This housing carries the upright, turning tool shaft of a coating robot in two 6002 bearings, 15 × 32 × 9 mm. The origin is on the shaft's axis, level with two locating pins; y points rearward.

A vertical slide offers a flat face at y = 25, with 4 mm pins at x = ±18, z = 0, the one at x = 18 a diamond pin that touches only above and below, and M4 threads at x = ±18, z = ±9. A motor plate lies on the housing's top at z = 26, held by four M3 screws on a 37 mm square round the shaft. The motor's body hangs beside the housing from x = 25.5 outward. The head's floor comes up to z = −50, and its cover lies at y = −39.8. When the head accelerates, a 5 kg tool pushes the shaft sideways along x with 30 N at z = −292. Indoors, 200 a year.

The push acts far below the bearings, so they should stand as far apart as the room allows. The housing runs from z = −40 to 26, with a bearing at each end and 57 mm between their centres. The lower one then carries 30 × (256.5 + 57) / 57 = 165 N, little for a 6002.

I mill the block from 6061 and bore a 31.99 mm seat from each end. A 25 mm bore joins them and leaves a shoulder behind each bearing. The 48 mm block sits beside the motor with 1.5 mm to spare.

The four M4 screws enter from the front, past the shaft. Their heads are sunk 37 mm deep, so they clamp only 12 mm of metal and short screws do. They pass between the bearing seats, where 1.5 mm of wall remains to the bore. The pins fit reamed holes and take the sideways moment, so the screws only clamp.

The model, in FreeCAD:

```python
"""R housing, in the head's coordinates: the brief's origin lies at (0, -96, 547)."""

import FreeCAD as App
import Part
from FreeCAD import Vector

UP = Vector(0, 0, 1)
DOWN = Vector(0, 0, -1)
FRONT = Vector(0, -1, 0)
BACK = Vector(0, 1, 0)
PITCH = {3: 0.5, 4: 0.7, 5: 0.8, 6: 1}
CLEAR = {3: 3.4, 4: 4.5, 5: 5.5, 6: 6.6}
COUNTERBORE = {4: (8, 4.5), 5: (10, 5.5)}
DOWEL, DOWEL_IN, FIT, LIGHT_FIT = 4, 6, 0.02, 0.01


def grid(xs, ys, zs):
    """Every point with one of these x, y and z; a single number stands for itself."""
    xs, ys, zs = ([v] if isinstance(v, (int, float)) else list(v) for v in (xs, ys, zs))
    return [Vector(x, y, z) for x in xs for y in ys for z in zs]


def both(half, centre=0):
    return centre - half, centre + half


SLIDE_FRONT = -71
SHAFT_Y = -96
HOUSING_HALF, HOUSING_Z, HOUSING_GRIP = 24, (507, 573), 12
HOUSING_SCREWS, HOUSING_DOWELS = grid(both(18), SLIDE_FRONT, (538, 556)), grid(both(18), SLIDE_FRONT, 547)
R_PLATE_SCREWS = grid(both(18.5), both(18.5, SHAFT_Y), HOUSING_Z[1])
R_BEARING_W = 9


def block(x, y, z, r):
    """A box with its upright edges rounded."""
    box = Part.makeBox(x[1] - x[0], y[1] - y[0], z[1] - z[0], Vector(x[0], y[0], z[0]))
    upright = [e for e in box.Edges if e.BoundBox.ZLength > (z[1] - z[0]) / 2]
    return box.makeFillet(r, upright)


def turned(points, out, *profile):
    """Round cutters at these points, from (radius, z) corners with z along the way out."""
    tools = []
    for p in points:
        for (r1, z1), (r2, z2) in zip(profile, profile[1:]):
            if z1 == z2:
                continue
            start = p + out * z1
            if r1 == r2:
                tools.append(Part.makeCylinder(r1, z1 - z2, start, out * -1))
            else:
                tools.append(Part.makeCone(r1, r2, z1 - z2, start, out * -1))
    return tools


def holes(points, out, d, depth):
    """Plain holes."""
    return turned(points, out, (d / 2, 0), (d / 2, -depth))


def tapped(points, out, m, depth):
    """Blind threads, drilled three pitches deeper."""
    core, floor = (m - PITCH[m]) / 2, depth + 3 * PITCH[m]
    return turned(points, out, (m / 2, 0), (m / 2, -depth), (core, -depth), (core, -floor), (0, -floor - 0.6 * core))


def counterbored(points, out, m, through, sunk=None):
    d, deep = COUNTERBORE[m][0], sunk or COUNTERBORE[m][1]
    return turned(points, out, (d / 2, 0), (d / 2, -deep), (CLEAR[m] / 2, -deep), (CLEAR[m] / 2, -through))


def seats(points, out, d, depth, lead=0.5):
    """Reamed or bored seats with a lead-in."""
    return turned(points, out, (d / 2 + lead, 0), (d / 2, -lead), (d / 2, -depth))


def dowel_holes(points, out, past=1):
    """Reamed over size for a dowel that slips in; the drill goes past the reamer."""
    r, core, depth = (DOWEL + FIT) / 2, 3.9 / 2, DOWEL_IN + 0.5
    return turned(points, out, (r + 0.3, 0), (r, -0.3), (r, -depth), (core, -depth), (core, -depth - past), (0, -depth - past - 0.6 * core))


def make_r_housing():
    (low, top), front = HOUSING_Z, SHAFT_Y - HOUSING_HALF
    part = block(both(HOUSING_HALF), (front, SLIDE_FRONT), HOUSING_Z, r=2)
    tools = holes(grid(0, SHAFT_Y, top), UP, 25, top - low)
    tools += seats(grid(0, SHAFT_Y, top), UP, 32 - LIGHT_FIT, R_BEARING_W)
    tools += seats(grid(0, SHAFT_Y, low), DOWN, 32 - LIGHT_FIT, R_BEARING_W)
    tools += counterbored([Vector(p.x, front, p.z) for p in HOUSING_SCREWS], FRONT, 4, SLIDE_FRONT - front, SLIDE_FRONT - front - HOUSING_GRIP)
    tools += dowel_holes(HOUSING_DOWELS, BACK)
    tools += tapped(R_PLATE_SCREWS, UP, 3, 6)
    return part.cut(tools).removeSplitter()


result = make_r_housing()
Part.show(result)
```
